This is the upper housing of a drone's slide-in battery. It covers the cells and forms the outside that the user holds.

Datum: the middle of the pack's front face, at the height where this part meets the base.

- Base: a neck, 84 x 131 mm at the datum plane, starts 1 mm behind the front face and rises 4.6 mm.
- Cells: a stack 74 x 106 mm, centred 75.5 mm back, its top 37.8 mm up. It may swell by 5 mm, under a foam pad that needs a flat ceiling.
- Circuit board: 74 mm wide, 17.8 to 19 mm back, 42.8 mm high.
- Plug: 24 x 8 mm, through the front face, centred 4.6 mm up.
- The pack slides in a bay 87 mm wide.
- Rain, sun, -20 to +45 °C. The housing must not feed a cell fire.
- 12,000 a year.

Lithium cells call for a flame-retardant housing, so I use PC-ABS V0. It must be a UV-stabilised grade, as plain PC-ABS turns brittle in the sun, and one that reaches V0 at 0.8 mm, as the wall gets down to 0.81 mm at the rim's corners. A deep open box with draft moulds cleanly, and the material welds to a base of the same kind.

The case is 86 mm wide and 133 mm long, which leaves 0.5 mm a side in the bay. Its walls are 1 mm and lean in by 1° from the rim, where it is gated. They go over the base's neck, and the 4.6 mm overlap locates the weld. Plain 1 mm walls would have no play to slip on: the inside would be 84 x 131 mm at the rim, just as the neck is, and the neck's sharper corners would bite in by 0.1 mm. So the inside is opened by 0.15 mm a side over the lowest 5 mm, which leaves 0.85 mm of wall there; at the corners the play is 0.07 mm and the wall 0.81 mm. A solvent cement thickened with PC-ABS fills the gap and makes the weld.

The ceiling lies 46.6 mm up, 8.8 mm above the cells: 5 mm to swell and 3.8 mm for the compressed pad. A front band, 22 mm long, stands 5 mm higher, and the flanks behind it are sunk by 1.2 mm. The upper edges are chamfered and rounded.

A notch, open at the rim, drops over the plug, so that the plug can be wired before the case goes on.

CAD program (build123d, mm):

```python
"""Battery case, drawn where it sits in the aircraft: the brief's datum lies at (0, 51, 138.4), +y runs back and +z up."""

import math
from functools import cache
from build123d import *

DRAFT = 1
ROOF_BLEND = 4
PACK_HALF, PACK_Y, PACK_Z, PACK_BAND, PACK_CHAMFER, PACK_WALL = 43, (51, 184), (133.2, 186), (73, 191), 4.5, 1
PACK_RIM = 138.4
NECK_PLAY, NECK_REACH, NECK_CORNER = 0.15, 5, 2.55  # room for the base's neck and the cement: play a side, height above the rim, corner radius
PACK_PANEL = (1.2, 150, 84)  # the sunken flank behind the band: its depth, its foot, and where its slanting front edge meets that
PLUG, PLUG_Z = (24, 8), 143


def oblong(x0, x1, y0, y1):
    return [(x0, y0), (x1, y0), (x1, y1), (x0, y1)]


def shrunk(points, by):
    """An outline with every side moved inward."""
    corners = [Vector(p) for p in points]
    turn = math.copysign(1, sum(a.cross(b).Z for a, b in zip(corners, corners[1:] + corners[:1])))
    moved = []
    for before, corner, after in zip(corners[-1:] + corners[:-1], corners, corners[1:] + corners[:1]):
        m, n = (Vector(0, 0, turn).cross(side).normalized() for side in (corner - before, after - corner))
        moved.append(corner + (m + n) * (by / (1 + m.dot(n))))
    return [(p.X, p.Y) for p in moved]


def outline(points, plane=Plane.XY, radius=0):
    with BuildSketch(plane) as sketch:
        Polygon(*points, align=None)
        if radius:
            fillet(sketch.vertices(), radius)
    return sketch.sketch


def pad(points, start, end, draft=0, radius=0, plane=Plane.XY, mode=Mode.ADD):
    """An outline extruded from one level of a plane to another; with draft it narrows on the way."""
    if not draft:
        return extrude(outline(points, plane.offset(start), radius), end - start, dir=plane.z_dir, mode=mode)
    lean = abs(end - start) * math.tan(math.radians(draft))
    return loft([outline(points, plane.offset(start), radius), outline(shrunk(points, lean), plane.offset(end), radius and max(radius - lean, 0.3))], ruled=True, mode=mode)


def facet(corners, inside, inset=0, pair=False):
    """Planes off all that lies beyond three corners, seen from a point inside; a pair cuts the right side too."""
    for side in (1, -1) if pair else (1,):
        a, b, c = (Vector(side * x, y, z) for x, y, z in corners)
        normal = (b - a).cross(c - a).normalized()
        normal *= math.copysign(1, normal.dot(a - Vector(inside)))
        split(bisect_by=Plane(a - normal * inset, z_dir=normal), keep=Keep.BOTTOM)


def across(a, b):
    """Three corners of the facet that runs across the body through two points (y, z)."""
    return [(0, *a), (0, *b), (1, *b)]


def along(a, b):
    """Three corners of the facet that runs along the body through two points (x, z)."""
    return [(a[0], 0, a[1]), (b[0], 0, b[1]), (b[0], 1, b[1])]


def lean(height, draft=DRAFT):
    return height * math.tan(math.radians(draft))


@cache
def pack_form(inset=0):
    with BuildPart() as form:
        for rear, top in ((PACK_Y[1], PACK_Z[1]), PACK_BAND):
            add(pack_block(rear, top, inset))
        add(pack_panels(inset), mode=Mode.SUBTRACT)
    return form.part


def pack_block(rear, top, inset):
    """A length of the battery's case, with chamfered upper edges."""
    inside, half = (0, PACK_Y[0] + 10, 150), PACK_HALF - lean(top - PACK_RIM)
    with BuildPart() as block:
        pad(shrunk(oblong(-PACK_HALF, PACK_HALF, PACK_Y[0], rear), inset - lean(1 + inset)), PACK_RIM - 1 - inset, top - inset, DRAFT, radius=3.5 - inset)
        facet(along((half - PACK_CHAMFER, top), (half, top - PACK_CHAMFER)), inside, inset, pair=True)
        facet(across((PACK_Y[0] + PACK_CHAMFER, top), (PACK_Y[0], top - PACK_CHAMFER)), inside, inset)
        facet(across((rear - PACK_CHAMFER, top), (rear, top - PACK_CHAMFER + 1)), inside, inset)
        fillet(block.edges().group_by(Axis.Z)[-1], ROOF_BLEND - inset)
    return block.part


def pack_panels(inset):
    """The flanks are sunken behind the band, which widens toward its foot."""
    depth, foot, front = PACK_PANEL
    with BuildPart() as panels:
        pad(shrunk(oblong(PACK_HALF - lean(foot - PACK_RIM) - depth, PACK_HALF + 5, PACK_BAND[0] - 3, PACK_Y[1] + 5), -inset), foot - inset, PACK_BAND[1] + 1, -DRAFT)
        facet(across((front, foot), (PACK_BAND[0] + 0.5, PACK_Z[1] - PACK_CHAMFER)), (0, PACK_Y[1], PACK_Z[1]), -inset)
        mirror(about=Plane.YZ)
    return panels.part


def plug_notch(start, end):
    with BuildPart() as notch:
        pad(oblong(-PLUG[0] / 2 - 0.1, PLUG[0] / 2 + 0.1, PACK_Y[0] - 1, PACK_Y[0] + 3.5), start, end, -DRAFT)
    return notch.part


with BuildPart() as case:
    add(pack_form())
    add(pack_form(PACK_WALL), mode=Mode.SUBTRACT)
    split(bisect_by=Plane.XY.offset(PACK_RIM), keep=Keep.TOP)
    pad(shrunk(oblong(-PACK_HALF, PACK_HALF, *PACK_Y), PACK_WALL - NECK_PLAY - lean(1)), PACK_RIM - 1, PACK_RIM + NECK_REACH, DRAFT, radius=NECK_CORNER, mode=Mode.SUBTRACT)
    add(plug_notch(PLUG_Z + PLUG[1] / 2, PACK_RIM - 1), mode=Mode.SUBTRACT)

result = case.part
```
